A small delivery vehicle has a welded steel chassis. Each rear damper stands outboard of the chassis rail, and this part carries its upper end.

- The rail is a 25 × 25 × 2 mm steel tube. Measure outward from its outer face and down from its top.
- The damper's eye lies 37 mm out and 12.5 mm down. Two 4 mm steel lugs hold it, centred 26.5 and 47.5 mm out. Their straight rear edges, 22 mm high and 15 mm behind the eye, are welded to this part.
- A flat deck lies on the rail's top and must lie on this part too.
- A side cover stands 69 mm out. Its tab, 2 mm thick, lies against the deck's underside and is notched round this part: it reaches in to 52.3 mm out beside it, and to 26 mm out from 42 mm behind the eye.
- The damper pushes upward with 1,050 N at full spring travel. Allow 2,000 N when its buffer strikes.
- Road spray reaches it.
- 200 a year.

The damper pushes 37 mm outside the rail and, since the lugs reach forward, 27.5 mm ahead of this part's centre. It therefore bends and twists the part at once, which calls for a closed section.

I saw it from the rail's own 25 × 25 × 2 tube in S235. Top and bottom then line up with the rail, the deck lies flat, and the lugs get a flat face to weld to. At 2,000 N the bending moment at the rail is 74 Nm, or about 60 MPa. The twist of 55 Nm adds some 26 MPa of shear. Both are modest for this steel.

A length of 52 mm carries the outer lug, whose far side is 49.5 mm out, and stays 17 mm clear of the side cover's wall. The cover's tab is only 0.3 mm away, so the tube may be sawn up to 0.5 mm short but never long; if the welded frame still touches the tab, file the tab's notch. Both ends are cut square, so one saw stop makes left and right alike. It is coated with the welded frame. The outer end is open, though, and the coating hardly reaches the inner half of a bore 21 mm wide and 52 mm deep. With no more than that, spray would rust it from within, next to the rail where it is stressed most. I therefore have the bore sprayed with cavity wax after coating, through the open end with a nozzle that reaches the rail. This is done before the side cover goes on, which leaves only 17 mm to get in.

CAD program (FreeCAD, mm):

```python
"""Outrigger. X runs across the vehicle, Z up. The origin is the tube's centre, 26 mm out from the rail's outer face and 12.5 mm below its top.
RAIL_X (the rail's centre) and OUTRIGGER_X (this part's outer end) count from the vehicle's centre line."""

import FreeCAD as App
import Part
from FreeCAD import Vector

RAIL = 25
TUBE_WALL = 2
TUBE_R = 3
RAIL_X = 135.5
OUTRIGGER_X = 200


def prism(size, length, r):
    """A square bar along X with rounded long edges, centred on the origin."""
    bar = Part.makeBox(length, size, size, Vector(-length / 2, -size / 2, -size / 2))
    return bar.makeFillet(r, [e for e in bar.Edges if e.BoundBox.XLength > length / 2])


def tube(size, length):
    """A square hollow section along X, centred on the origin."""
    outer = prism(size, length, TUBE_R)
    bore = prism(size - 2 * TUBE_WALL, length, TUBE_R - TUBE_WALL)
    return outer.cut(bore)


def make_outrigger():
    """Its outer end stays open: the bore is sprayed with cavity wax after the frame is coated."""
    return tube(RAIL, OUTRIGGER_X - RAIL_X - RAIL / 2)


result = make_outrigger()
Part.show(result)
```
